Where the swivel spout of a basin mixer leaves its column, a bearing must guide the 25 mm chromed tube inside a chromed collar. The collar offers an internal groove, 28.2 mm in diameter and 6.2 mm high, which can only be reached through its 25.8 mm bore. A push on the spout's top brings up to 370 N sideways; the spout turns slowly by hand, in splashes of warm water, and 20,000 taps a year need one each.

The bearing has to enter through a bore smaller than its seat and then run on chrome without scratching it. Acetal does both: it slides well and springs back. At this volume it is injection moulded.

The bush is 28.2 mm outside, 25.2 mm inside and 6 mm high, so it fills the groove but for 0.2 mm of height, runs with 0.1 mm round the tube and stands 0.3 mm proud of the collar's bore. The push gives 370 / (25.2 x 6) = 2.4 MPa, which is light for acetal.

A 2 mm gap splits it. Closing the gap alone would shrink it by only 0.6 mm, so it is curled inwards to pass the bore. The 1.5 mm wall allows that. Half a degree of draft on both round faces and in the gap lets it leave the mould.

The part in FreeCAD (millimetres):

```python
"""Guide bush. The spout's upper bearing: it is split, springs into the collar's groove and keeps chrome off chrome"""

from math import radians, tan
import FreeCAD as App
import Part
from FreeCAD import Vector

GUIDE_D = 28.2
GUIDE_BORE = 25.2
GUIDE_H = 6
GUIDE_GAP = 2
MOULD_DRAFT = 0.5

draft = GUIDE_H * tan(radians(MOULD_DRAFT))

base = Vector(0, 0, -GUIDE_H)
outer = Part.makeCone(GUIDE_D / 2 - draft, GUIDE_D / 2, GUIDE_H, base)
bore = Part.makeCone(GUIDE_BORE / 2 + draft, GUIDE_BORE / 2, GUIDE_H, base)
bush = outer.cut(bore)

gap = Part.Face(Part.makePolygon([
    Vector(0, -GUIDE_GAP / 2, -GUIDE_H),
    Vector(0, GUIDE_GAP / 2, -GUIDE_H),
    Vector(0, GUIDE_GAP / 2 - draft, 0),
    Vector(0, -GUIDE_GAP / 2 + draft, 0),
    Vector(0, -GUIDE_GAP / 2, -GUIDE_H),
])).extrude(Vector(GUIDE_D, 0, 0))

result = bush.cut(gap)
Part.show(result)
```
